The core of a 2000 kVA oil-filled transformer has three upright limbs between two yokes. This part is an outer limb, which carries the flux of one phase through its coils.

- Flux: 16.5 V a turn at 50 Hz, at no more than 1.7 T. The whole core may lose 2.6 kW.
- Coil former: round, 256 mm bore, on the limb's axis. Four wedges, 6 mm thick and 22 mm wide, centre it on the limb's four sides. They press on glass bands 1.5 mm thick, which hold the limb together.
- Yokes: 240 mm high and 240 mm deep, their middles 500 mm above and below the limb's middle. They meet the limb in 45° joints, and their section will follow the limb's.
- Coil window between the yokes: 760 mm.
- Surroundings: mineral oil, -25 to 100 °C.
- Quantity: 400 a year.

At 1.7 T the limb needs 16.5/(4.44 × 50 × 1.7) = 0.0437 m² of steel inside a round former. The largest square in a 250 mm circle has only 31,250 mm². Seven packets, from 240 mm wide down to 70, fill 45,660 mm² of it. With 97 % of that steel, the flux density is 1.68 T.

The 250 mm circle leaves 3 mm to the former all round, enough for the 1.5 mm bands. The section measures 240 mm both ways, so band and wedge just fit on all four sides: the wedge's edges reach a radius of √(127.5² + 11²) = 128 mm, the former's own.

Grain-oriented steel loses least along its grain, so the strips are sheared with the grain upright. The 45° ends let the flux follow the grain up to the joint and then turn into the yoke's. The widest strips are 760 mm long on the window side and 1240 mm outside. There are no bolt holes, for they would narrow the path of the flux.

CAD program (OpenSCAD, mm):

```openscad
// Outer limb.

$fn = 96;

packets = [[240, 70], [220, 118], [200, 150], [170, 182], [140, 206], [110, 224], [70, 240]];  // strip width, stack over it
yoke_h = packets[0][0];
window_h = 760;
yoke_pitch = window_h + yoke_h;

z = yoke_pitch / 2;

// A packet's outline, from half its width
module outline(h) {
    polygon([[h, -z - h], [h, z + h], [-h, z - h], [-h, h - z]]);
}

// Seven packets of strip, stacked along Y
module outer_limb() {
    rotate([90, 0, 0])
        for (packet = packets)
            linear_extrude(height = packet[1], center = true)
                outline(packet[0] / 2);
}

outer_limb();
```
